- One of two short shafts on which a robot's upper arm hinges. It also carries the end of a balance spring. 2,000 a year.
- All distances run outward from the arm's middle plane.
- Lower arm's head: taper roller bearing, bore 25, from 31 to 46 mm. Load up to 7.5 kN.
- Upper arm's ear: from 48 to 66 mm, bore 32, with four M6 threads on a 50 mm circle in its outer face.
- Spring eye: ball bearing, bore 12, 8 mm wide, centred at 104 mm, pulled with 1.0 kN and kept on by an M5 screw and washer. The spring itself begins at 77 mm.
- The lower arm's head already stands between the ears when this part goes in, so it has to enter from outside.
- Weld spatter all round.

Entering from outside means that the diameters must grow outward as far as the ear: 25.02 mm for a light press in the bearing, then 31.98 mm as a pilot in the 32 mm bore. A flange of 68 mm stops against the ear. It is 6 mm thick and its four screws are countersunk, which leaves 5 mm to the spring.

Outside the flange the shaft steps down with the spring's bending moment: 24, 17 and 12 mm. At the flange, 1,000 N x 32 mm on 24 mm gives 24 MPa, and the root of the 12 mm end sees about the same. On the inner side, 7.5 kN acts 7.5 mm from the step and gives 37 MPa.

It is turned from 42CrMo4, drilled, tapped M5 in its end, and ground on pilot and bearing seats, which have to be in line. Paint covers what stays exposed.

The part in build123d (millimetres):

```python
"""Elbow stub. Carries one elbow bearing inside and the spring's eye outside."""

import math
from collections import namedtuple
from build123d import *

EDGE = 0.5  # lead-in chamfer
PRESS = 0.02
PITCH = {3: 0.5, 4: 0.7, 5: 0.8, 6: 1, 8: 1.25, 10: 1.5, 12: 1.5, 16: 2, 17: 1, 20: 1.5, 32: 1.5, 33: 2, 60: 2}
CLEAR = {3: 3.4, 4: 4.5, 5: 5.5, 6: 6.6, 8: 9, 10: 11, 16: 18}
SPRING_Y = 104


def polar(r, angle, x=0, y=0):
    return x + r * math.cos(math.radians(angle)), y + r * math.sin(math.radians(angle))


def circle_of(d, count, start=0, x=0):
    return [polar(d / 2, start + 360 * k / count, x) for k in range(count)]


def top(z):
    return Pos(0, 0, z)


Cut = namedtuple("Cut", "kind face points d depth through", defaults=[0, False])
Turned = namedtuple("Turned", "z outside inside bevel", defaults=[(), 0])
CENTRE = [(0, 0)]
DRILL_POINT = 0.18  # height of a 140 degree point, in diameters


def drill_depth(cut):
    return cut.depth + (0 if cut.through else {"tap": 2 * PITCH.get(cut.d, 0), "ream": 1}.get(cut.kind, 0))


def drill_size(cut):
    if cut.kind in ("ream", "dowel"):
        return round(cut.d - 0.2, 1) if cut.d < 13 else round(cut.d) - 0.5
    return round(cut.d - PITCH[cut.d] + 0.01, 1) if cut.kind == "tap" else cut.d


def revolved(points):
    with BuildPart() as part:
        with BuildSketch(Plane.XZ):
            Polygon(*points, align=None)
        revolve(axis=Axis.Z)
    return part.part


def hole_shape(cut):
    r, core, end = cut.d / 2, drill_size(cut) / 2, -drill_depth(cut)
    if cut.kind == "sink":
        return revolved([(0, 0), (r, 0), (0, -r)])
    if cut.kind == "dowel":
        return revolved([(0, 0), (r, 0), (r, end), (core, end), (0, end - 0.6 * core)])
    mouth = [(0, 0), (r + EDGE, 0), (r, -EDGE)] if cut.kind == "bore" else [(0, 0), (r, 0)]
    if cut.through or cut.kind in ("bore", "mill"):
        return revolved([*mouth, (r, end), (0, end)])
    step = [(r, -cut.depth), (core, -cut.depth)] if core < r else []
    return revolved([*mouth, *step, (core, end), (0, end - 2 * core * DRILL_POINT)])


def holes(cuts):
    for cut in cuts:
        with Locations(*places(cut)):
            add(hole_shape(cut), mode=Mode.SUBTRACT)


def places(cut, lift=0):
    return [cut.face * Pos(x, y, lift) for x, y in cut.points]


def countersunk(face, points, size, depth):
    return [Cut("drill", face, points, CLEAR[size], depth, True), Cut("sink", face, points, 2.24 * size)]


def contour(z, steps, sense, bevel=0):
    """Radius and z along the outside (sense 1) or the bore (-1), with each standing corner chamfered."""
    points = []
    for k, (d, end) in enumerate(steps):
        for at, other, along in ((z, k - 1, 1), (end, k + 1, -1)):
            drop = sense * (d - steps[other][0]) / 2 if 0 <= other < len(steps) else EDGE
            c = (drop if drop < 2 * EDGE else min(EDGE, (end - z) / 3)) if d else 0
            points += [(d / 2 - sense * c, at), (d / 2, at + along * min(c, (end - z) / 3))][::along] if c > 0.01 else [(d / 2, at)]
        z = end
    if bevel:
        points[-2:] = [(d / 2, z - bevel), (d / 2 - bevel, z)]
    return [p for k, p in enumerate(points) if k == 0 or math.dist(p, points[k - 1]) > 1e-6]


def turned(shape):
    inside = shape.inside or [(0, shape.outside[-1][1])]
    return revolved(contour(shape.z, shape.outside, 1, shape.bevel) + contour(shape.z, inside, -1)[::-1])


Bearing = namedtuple("Bearing", "bore outside width cup", defaults=[0])
HEAD_Y = 45
ELBOW_SEAT = 31
ELBOW_BEARING = Bearing(25, 47, 15, 11.5)
EYE_BEARING = Bearing(12, 28, 8)
EAR_OUT = 66
STUB_SCREWS, STUB_PILOT = circle_of(50, 4, 45), 32
STUB_FACE, STUB_END = EAR_OUT + 6, SPRING_Y + 3.8
ELBOW_STUB = Turned(ELBOW_SEAT, [(ELBOW_BEARING.bore + PRESS, HEAD_Y + 1), (STUB_PILOT - 0.02, EAR_OUT), (68, STUB_FACE), (24, SPRING_Y - 10), (17, SPRING_Y - 4), (EYE_BEARING.bore, STUB_END)])
ELBOW_STUB_CUTS = [*countersunk(top(STUB_FACE), STUB_SCREWS, 6, 6), Cut("tap", top(STUB_END), CENTRE, 5, 12)]

with BuildPart() as part:
    add(turned(ELBOW_STUB))
    holes(ELBOW_STUB_CUTS)

result = part.part
```
